The foot of a movable screw clamp drops by hand into any hole of a welding table and must grip there by tilting, then lift out freely once the load is off. Holes are 16.0 to 16.2 mm through a 10 mm plate, with mouths countersunk to 18 mm. It carries an upright flat bar, 20 x 8 mm, whose lower end lies 5 mm above the table on the peg's axis; each wide face of the bar has a shallow flute, 10 mm wide and 0.25 mm deep. The joint to the bar is permanent. The clamp's arm slides on the bar and should come down to 30 mm above the table. The clamping force, 2,800 N, pulls upwards 90 mm from the axis. 1,200 pegs are made a year.

The load bends the peg with 2,800 x 90 = 252 N m, which is about 640 MPa in a 15.9 mm shank. That calls for 42CrMo4, turned, and hardened after the bar is copper brazed in, since the furnace would soften it.

The shank is 25 mm long, so it passes both rims of the hole, and it has a 1 mm lead chamfer. A 1 mm fillet under the shoulder eases the most stressed corner and fits inside the countersink.

The head is 20 mm across, the width of the bar, and 27 mm high, which keeps it below the arm's lowest position. A milled slot 22 mm deep and 8.1 mm wide leaves 0.05 mm a side for the braze. The bar's flutes would open that gap to 0.3 mm, too wide for copper to fill well. So each cheek has a land 0.25 mm high and 9.5 mm wide that enters the flute.

CAD program (CadQuery, mm):

```python
"""Clamp peg."""

import math

import cadquery as cq

SHANK_D, EDGE = 15.9, 1
PEG_D, PEG_H = 20, 27
PEG_L, PEG_R, BAR_Z, BRAZE_GAP = 25, 1, 5, 0.1
BAR_T = 8
BAR_FLUTE_DEPTH = 0.25
LAND_W, LAND_SLOPE, LAND_R = 9.5, 15, 3  # a land on each cheek of the peg keeps the braze gap across the bar's flute

peg = (
    cq.Workplane("XY")
    .circle(SHANK_D / 2)
    .extrude(-PEG_L)
    .faces("<Z")
    .edges()
    .chamfer(EDGE)
    .union(cq.Workplane("XY").circle(PEG_D / 2).extrude(PEG_H))
)
peg = peg.edges(cq.selectors.RadiusNthSelector(1)).edges(">Z").fillet(PEG_R)

flank = (BAR_T + BRAZE_GAP) / 2
land_top = LAND_W - 2 * BAR_FLUTE_DEPTH / math.tan(math.radians(LAND_SLOPE))
cheek = [
    (-PEG_D, -flank),
    (-LAND_W / 2, -flank),
    (-land_top / 2, -flank + BAR_FLUTE_DEPTH),
    (land_top / 2, -flank + BAR_FLUTE_DEPTH),
    (LAND_W / 2, -flank),
    (PEG_D, -flank),
]
slot = (
    cq.Workplane("XY", origin=(0, 0, BAR_Z))
    .polyline(cheek + [(-x, -y) for x, y in cheek])
    .close()
    .extrude(PEG_H)
    .edges("|Z")
    .filter(lambda corner: abs(abs(corner.Center().x) - LAND_W / 2) < 0.01)
    .fillet(LAND_R)
)

result = peg.cut(slot)
```
